Two of these spacers hold a flat spring above the base of a small dial gauge, so we need 6,000 a year. Take the base's face as zero. The spring's underside must lie at 7.05 mm. A bellows lifts the spring's middle 0.25 mm above that, so any error in length changes its preload.

Each spacer stands 10 mm from the gauge's axis, between a bellows of 12 mm diameter and a case of 24.4 mm bore. An M1.6 screw passes through it and clamps the spring under a 4 mm round foot. The spring's end there is 4 mm wide with a 1.8 mm slot, and it is slid round on the spacer, with the screw slack, to adjust the gauge. In use the spring pulls away from the base with up to 10 N at each screw. Dry air, -10 to 60 °C.

Length is what matters, since 0.05 mm is a fifth of the preload. A plain turned sleeve, faced at both ends to 7.05 mm, holds that best.

I make it 4 mm across to match the foot above. The spring is then gripped between equal faces, with 1.1 mm of land on each side of its slot. At 10 mm from the axis that leaves 0.2 mm to the case and 2 mm to the bellows.

The hole is 1.7 mm, an easy fit on the M1.6 screw. Brass C360 turns cleanly, and the hard spring slides on it without galling while the gauge is adjusted. It stands in dry air, so it needs no coating. The spring's pull only relieves the sleeve; the screw carries it.

The model, in build123d:

```python
"""Pillar."""

from build123d import *

P_LOW = -0.1
P_HIGH = 0.2
SWEEP = 270
LEAD, OVERRUN = 2.2, 0.2  # helix's lead; stroke from each end of the scale to its stop
TURN_LOW = SWEEP * P_LOW / (P_HIGH - P_LOW)
TURN_HIGH = TURN_LOW + SWEEP
RISE = LEAD / 360  # mm of stroke a degree
STROKE_OUT = TURN_HIGH * RISE + OVERRUN
DEPTH = 19
LIP_T = 0.5
SEAL_GAP = 1.2
WINDOW_T = 1
SPACER_H = 1.4
DIAL_T = 0.8
BASE_T = 2
LEAF_T = 0.6
LEAF_PRELOAD = 0.25
ROOF_T = 1.3
ROOM_H = 1
PILLAR_D = 4
SCREW_CLEAR = 1.7
SEAT_L = 6
FLANGE_T = 0.45
FLANGE_STEP = 0.15
Z_WINDOW = DEPTH - LIP_T - SEAL_GAP - WINDOW_T
Z_FACE = Z_WINDOW - SPACER_H
Z_DIAL = Z_FACE - DIAL_T
Z_FRAME = Z_DIAL - ROOF_T - ROOM_H
Z_SEAT = Z_FRAME - STROKE_OUT - SEAT_L
Z_BOSS = Z_SEAT + SEAT_L - FLANGE_T - FLANGE_STEP - LEAF_T
Z_LEAF = Z_BOSS - LEAF_PRELOAD
PILLAR_H = Z_LEAF - BASE_T
UP = (Align.CENTER, Align.CENTER, Align.MIN)


def rod(d, z0, z1, mode=Mode.ADD):
    with Locations((0, 0, z0)):
        Cylinder(d / 2, z1 - z0, align=UP, mode=mode)


def bore(d, z0, z1):
    rod(d, z0, z1, Mode.SUBTRACT)


outside = PILLAR_D
inside = SCREW_CLEAR
height = PILLAR_H

with BuildPart() as part:
    rod(outside, 0, height)
    bore(inside, 0, height)

result = part.part
```
